Thirteen cables and air tubes pass down the middle of a robot's shoulder, inside a hollow shaft that spins at up to 4,900 rpm. They need a shield that turns with the slow arm below.

Datum: top face of the arm's neck, on the joint axis; heights are upward.
- The neck has a 26 mm bore, 14.5 mm deep, opening below into a 50 mm one.
- Above the neck is the reducer's recess: 56 mm in diameter, its floor at 2 mm, with a 38.1 mm hole. An O-ring of 50 x 2.5 mm seals this gap and needs locating from inside.
- Spinning bores: 29 mm from 2.5 to 53.5 mm up, then a pulley of 28 mm up to 70.5 mm. Its screw heads end at 73.5 mm.
- The bundle is 21.4 mm across and twists ±180°.
- Greased cables, indoors; 300 a year.

The shield lives between a 21.4 mm bundle and a 28 mm spinning bore. I give it a 23 mm bore and 26 mm outside: 0.8 mm round the cables, a 1.5 mm wall, and 1 mm to the pulley. It is turned from acetal rod, which is slippery against twisting cable sheaths.

It rises to 76 mm, 2.5 mm above the pulley's screw heads, so no cable can fall onto them. The lower stub is 15 mm long and 0.08 mm oversize for a press fit in the neck. It reaches just past the seat, and its bore is chamfered where the cables leave.

A 50 mm collar stops the sleeve at the neck's face and locates the O-ring from inside. The collar is 1.8 mm thick in a 2 mm gap, so it never holds the joint's faces apart, while the 2.5 mm ring is squeezed by a fifth.

The part in FreeCAD (millimetres):

```python
"""Shoulder sleeve."""

import FreeCAD as App
import Part
from FreeCAD import Vector

LEAD_IN, BREAK = 0.5, 0.3


def section(*steps):
    """Half section of a round piece in the XZ plane, from corners (diameter, z) or (diameter, z, chamfer)."""
    plain, points = [Vector(s[0] / 2, 0, s[1]) for s in steps], []
    for k, (step, here) in enumerate(zip(steps, plain)):
        beside = (plain[k - 1], plain[(k + 1) % len(plain)])
        points += [here + (other - here).normalize() * step[2] for other in beside] if len(step) > 2 else [here]
    return points


RECESS_DEPTH = 4.5
OUTPUT_SPIGOT_H = 2.5


class Sleeve:
    def __init__(self, d, bore, seat, press, collar, length, stub):
        self.d = d
        self.bore = bore
        self.seat = seat
        self.press = press
        self.collar = collar
        self.length = length
        self.stub = stub


SHOULDER_SLEEVE = Sleeve(26, 23, 26, 0.08, 50, 76, 15)
SEAL_GAP = RECESS_DEPTH - OUTPUT_SPIGOT_H
SLEEVE_COLLAR_T = SEAL_GAP - 0.2


def sleeve_section(s, *lower_edge):
    stub = s.seat + s.press
    return section((s.bore, -s.stub, *lower_edge), (stub, -s.stub, BREAK), (stub, 0), (s.collar, 0), (s.collar, SLEEVE_COLLAR_T), (s.d, SLEEVE_COLLAR_T),
                   (s.d, s.length, BREAK), (s.bore, s.length, 0.2))


SHOULDER_TUBE = sleeve_section(SHOULDER_SLEEVE, LEAD_IN)


def outline(points):
    return Part.Face(Part.makePolygon(points + [points[0]]))


def turned(points):
    return outline(points).revolve(Vector(0, 0, 0), Vector(0, 0, 1), 360)


result = turned(SHOULDER_TUBE)
Part.show(result)
```
